Mains cords break where they leave a hand tool, because they flex over one sharp edge. This part spreads that bend. Datum: the outer face of the tool's rear end, measured outward along the cord.
- Cord: 7.8 mm round, bought with its plug on; its bare end must thread through by hand.
- Housing: split lengthwise, closed round this part. Its end wall has a 15.4 mm hole from 0 to -2.5, then a round pocket, 20.2 mm across, from -2.5 to -6.6.
- It must not pull out of the closed housing.
- Protect at least 50 mm of cord outside; project no more than 100 mm.
- The cord swings to any side, thousands of times, in garages up to 40 °C with wax and compound about.
- 100,000 pieces a year.

A soft sleeve that grows more flexible toward its end makes the cord bend in a long curve. It is moulded in TPE and stands out 68 mm.

Outside, it tapers from 15.4 to 13 mm across. The wall goes from about 2.8 mm at the housing to 2.5 mm near the end. With the smaller diameter, that nearly halves the bending stiffness along the way. A rounded bead, 15.4 mm across, finishes the end. The bore's mouth, over which the cord swings, has a 2 mm radius: with only the bead's outside rounded, the cord would flex over a square edge there. An insert at the tip end of the mould forms this radius. It draws out endwise, away from the core pin, before the mould's halves open.

The bore narrows from 9.8 mm at the housing to 8 mm just inside the rounded mouth. The plug is already on the cord, so the bare end goes in at the tip, with 0.2 mm to spare; from there the bore widens, and the cord slides on easily. It is guided closely where it leaves. The same taper lets the mould's core pin draw out from the wide end.

A flange 20 mm across and 3.9 mm thick sits in the housing's pocket with 0.1 mm of room all round. It is 4.6 mm wider than the hole in the end wall, so the closed shells trap it without screws or glue.

CAD program (OpenSCAD, mm):

```openscad
// Cord guard.

$fn = 96;

CORD_GUARD_L = 68;
CORD_D = 7.8;

end = CORD_GUARD_L;
foot_z = -6.5;
foot_bore_r = 4.9;
mouth_bore_r = CORD_D / 2 + 0.1;
rim_r = 7.7;
rim_fillet = 1.1;
mouth_fillet = 2;

// The bore narrows towards its mouth by this angle.
bore_angle = atan((foot_bore_r - mouth_bore_r) / (end - foot_z));
mouth_x = mouth_bore_r + mouth_fillet * (tan(bore_angle) + 1 / cos(bore_angle));

// Points of an arc about c, from angle a0 to a1.
function arc(c, r, a0, a1, n = $fn / 4) =
    [for (i = [0 : n]) let (a = a0 + (a1 - a0) * i / n) c + r * [cos(a), sin(a)]];

// A profile of (radius, z), revolved about Z.
module turned(profile) {
    rotate_extrude() polygon(profile);
}

turned(concat(
    [[foot_bore_r, foot_z], [10, foot_z], [10, -2.6], [rim_r, -2.6], [6.5, end - 3]],
    arc([rim_r - rim_fillet, end - 3 + rim_fillet], rim_fillet, -90, 0),
    arc([rim_r - rim_fillet, end - rim_fillet], rim_fillet, 0, 90),
    // the bore's mouth, over which the cord swings
    arc([mouth_x, end - mouth_fillet], mouth_fillet, 90, 180 + bore_angle)
));
```
